This arm extends the short lever of a weighing cell to its coil and its optical position sensor. Datum: y rearward from the pan's axis, z up from the cell's underside, x from the middle plane.

The lever is 24 mm wide, with 3.1 mm cross holes at y 36 and 71, z 31.5; 1 mm shims go on each side. The cell's fixed body, equally wide and 44 mm high, ends at y 100. The coil's carrier hangs at y 124 with its top at z 25. It has M3 threads at x ±7 and needs 0.5 mm of adjustment, and a 4 mm gauge pin must pass down its axis.

Below is a magnet, top at z 23. Above is a cover at z 38, on 6 mm spacers at x ±19. The sensor looks along x at y 154, z 30, through a 3.5 mm gap that starts at y 149, and needs a strip of light 5 x 1 mm. Stops at x -9.5, y 107.5 press with up to 2 N. 3,000 a year.

The arm has to get past a fixed body as wide as the lever it is bolted to. It is therefore a channel that straddles the cell, with its legs 26 mm apart inside. The shims hold them 1 mm clear of the body.

It is laser cut and bent from 1 mm 5052 aluminium, which takes a bend radius of one thickness. A steel arm would be pulled by the magnet 2 mm below it.

The floor is left only from y 102 to 132, behind the fixed body, where it carries the coil. Its 4 mm screw holes allow the adjustment, and a 6 mm hole lets the gauge pin through. In front of it run two legs 8.5 mm high. Even if one leg took all of the stop's 2 N, it would see 2 x 36.5 / 12 = 6 MPa behind the rear screw.

At the back a narrow tail turns up into a flag on the middle plane, 1.25 mm clear on each side in the sensor's gap. Its slit is 5 x 1 mm.

The model, in OpenSCAD:

```openscad
// Lever arm. A channel that straddles the block, carries the coil and ends in the slit flag.

$fn = 96;
eps = 0.01;

SIDES = [-1, 1];
CELL_W = 24;
SHELF = [159, 5];
POT_Y = 124;
ARM_SCREWS = [[36, 31.5], [71, 31.5]];
CENTRE_D = 4;  // the gauge pin, which centres the coil while it is screwed tight
COIL_SCREWS = [for (s = SIDES) [s * 7, 0]];
ARM_T = 1;
ARM_Z = 25;
ARM_TOP = 36;
ARM_Y = 31;
ARM_DECK = [102, 132];
SHIM = 1;
TAIL_W = 7;
FLAG_ROOT = [135, 146];
FLAG_Y = 154;
FLAG_Z = [27.5, 33];
SLIT = [5, 1];
SLIT_Z = 30;
DECK_HOLES = [
    [[[0, POT_Y]], CENTRE_D + 2],
    [[for (p = COIL_SCREWS) [p[0], POT_Y]], 4]
];

ARM_X = CELL_W / 2 + SHIM + ARM_T;
t = ARM_T;


module box(x0, x1, y0, y1, z0, z1) {
    translate([x0, y0, z0])
        cube([x1 - x0, y1 - y0, z1 - z0]);
}

// The section of a bent sheet: legs w along x and h along y, outer corner at the origin.
module bent(w, h, t, inner_r) {
    outer_r = inner_r + t;
    intersection() {
        square([w, h]);
        difference() {
            offset(r = outer_r) translate([outer_r, outer_r]) square([w, h]);
            offset(r = inner_r) translate([outer_r, outer_r]) square([w, h]);
        }
    }
}

// Extrudes an XZ section from y0 to y1.
module along_y(y0, y1) {
    translate([0, y1, 0])
        rotate([90, 0, 0])
            linear_extrude(height = y1 - y0)
                children();
}

module channel() {
    difference() {
        along_y(ARM_Y, ARM_DECK[1])
            for (m = [0, 1])
                mirror([m, 0])
                    translate([-ARM_X, ARM_Z])
                        bent(ARM_X, ARM_TOP - ARM_Z, t, t);
        box(-ARM_X - eps, ARM_X + eps, ARM_Y - eps, ARM_DECK[0], ARM_Z - eps, ARM_Z + 2.5 * t);
    }
}

module flag() {
    box(1.5 * t, TAIL_W, ARM_DECK[1] - eps, FLAG_ROOT[0] + eps, ARM_Z, ARM_Z + t);
    along_y(FLAG_ROOT[0], FLAG_ROOT[1])
        translate([-t / 2, ARM_Z])
            bent(TAIL_W + t / 2, FLAG_Z[1] - ARM_Z, t, t);
    box(-t / 2, t / 2, FLAG_ROOT[1] - eps, SHELF[0] - 1, FLAG_Z[0], FLAG_Z[1]);
}

difference() {
    union() {
        channel();
        flag();
    }

    translate([0, FLAG_Y, SLIT_Z])
        cube([t + 2 * eps, SLIT[0], SLIT[1]], center = true);

    for (p = ARM_SCREWS)
        translate([0, p[0], p[1]])
            rotate([0, 90, 0])
                cylinder(d = 3.2, h = 2 * ARM_X + 2 * eps, center = true);

    for (holes = DECK_HOLES, p = holes[0])
        translate([p[0], p[1], ARM_Z - eps])
            cylinder(d = holes[1], h = t + 2 * eps);
}
```
